Some pilots fit a T-shaped receiver aerial, whose cross tube is just under 4 mm in diameter, and it has to lie across the tail of the quadcopter, well behind the body and below the propellers. The holder goes on two 5 mm knurled standoffs 32 mm apart, in place of the bridge that otherwise joins them, resting on the side guards' collars, which are 8.5 mm in diameter and end 8 mm above the floor plate; the propellers sweep about 15 mm above that plate. It is pushed on by hand, sees knocks and vibration but little load, and 500 are packed a year as an optional part.

Two prongs reach back from the standoffs, and a 4 mm bore through both carries the aerial's cross tube. The collars below force the eyes up to 8 mm, so level prongs would bring the tube nearer the blades. I slope them down by 12° instead. The bore then lies about 17 mm behind the standoffs and 5 mm above the floor plate, some 10 mm below the propellers.

A bar 4.5 mm thick joins the prongs. Under each eye a 9 mm recess clears the 8.5 mm collar. The eyes are slit, with bores 4.8 mm across that grip the 5 mm standoffs by a 1.1 mm spring.

Tilted eyes and cross bores would need a mould with side cores, too much for 500 a year, so the holder is powder-printed in PA12. It is printed with the prongs flat: the layers run along them, the way they bend.

The model, in build123d:

```python
"""Forked holder. For a T aerial. It goes on the tail standoffs in place of the bridge, its eyes seated on the side guards' collars.
The prongs slope down to the tail, and hold the aerial below the propellers.
Drawn as printed, with the prongs level and the eyes leaning: z = 0 is the prongs' underside, not the floor plate, and the tail is towards -y."""

from build123d import *

STANDOFF_D = 5
TAIL_POST = (16, 72.5)
COLLAR_D, LEAD_IN = 8.5, 0.4
COLLAR_GRIP = STANDOFF_D - 0.2
COLLAR_SPRING_T, COLLAR_SLIT = 1.1, 0.6  # nylon bends where TPU would stretch
COLLAR_PLAY = 0.1  # opposite the spring, for the standoffs' spacing
REAR_SPRING = (55, 185)
FORK_H = 7
FORK_PRONG = [(12, -23, 0.5), (19.5, -23, 0.5), (19, -2.5, 0.5), (13, -3.5, 0.5), (9.5, -6, 0.5), (8, -10, 0.5), (12, -14, 0.5)]
FORK_BORE_D, FORK_BORE_Y = 4, -18.5
FORK_TILT, FORK_EYE_D, FORK_EYE_TOP, FORK_EYE_H, FORK_BAR_T = 12, 7.5, 8, 5.5, 4.5
FORK_SEAT_D = COLLAR_D + 0.5  # under each eye, for the side guard's collar
FORK_BAR = [(7.5, -9.5, 0.5), (18, -3, 0.5), (14, 0.5, 0), (10.5, -3.5, 3)]
STANDING, HANGING = (Align.CENTER, Align.CENTER, Align.MIN), (Align.CENTER, Align.CENTER, Align.MAX)


def outline(corners):
    """A face through corners (x, y, radius)."""
    with BuildSketch() as sketch:
        with BuildLine():
            FilletPolyline([c[:2] for c in corners], radius=[c[2] for c in corners], close=True)
        make_face()
    face = sketch.face()
    return face if face.normal_at().Z > 0 else -face


def left(corners):
    return [(-x, *rest) for x, *rest in corners]


def whole(half):
    """Both halves of an outline that is symmetric about x = 0."""
    return half + [c for c in left(half)[::-1] if c[0]]


def collar_room(d, height, bearings):
    """The oval bore, slit and lead-in of a right-hand collar of diameter d, which goes on with z = 0 first."""
    spring, slit = bearings
    far, near = d / 2 - COLLAR_SPRING_T, STANDOFF_D / 2 + COLLAR_PLAY
    with BuildPart() as room:
        with BuildSketch():
            with PolarLocations((far - near) / 2, 1, start_angle=spring):
                SlotOverall(far + near, COLLAR_GRIP)
            Rectangle(d / 2 + COLLAR_SLIT, COLLAR_SLIT, rotation=slit, align=(Align.MIN, Align.CENTER))
        extrude(amount=height)
        Cone(COLLAR_GRIP / 2 + LEAD_IN, COLLAR_GRIP / 2 - LEAD_IN, 4 * LEAD_IN, align=STANDING)
    return room.part


EYE = (TAIL_POST[0], 0)
FORK_EYE_FACE = Plane((0, 0, FORK_EYE_TOP)).rotated((-FORK_TILT, 0, 0))

room = collar_room(FORK_EYE_D, FORK_EYE_H, REAR_SPRING)
with BuildPart() as fork:
    extrude(outline(FORK_PRONG), amount=FORK_H)
    extrude(FORK_EYE_FACE * outline(whole(FORK_BAR)), amount=-FORK_BAR_T)
    with Locations(FORK_EYE_FACE.offset(-FORK_EYE_H)), Locations(EYE):
        Cylinder(FORK_EYE_D / 2, FORK_EYE_H, align=STANDING)
        Cylinder(FORK_SEAT_D / 2, FORK_H, align=HANGING, mode=Mode.SUBTRACT)
        add(room, mode=Mode.SUBTRACT)
    split(bisect_by=Plane.YZ, keep=Keep.TOP)
    mirror(about=Plane.YZ)
    with Locations(Plane.YZ), Locations((FORK_BORE_Y, FORK_H / 2)):
        Hole(FORK_BORE_D / 2)

result = fork.part
```
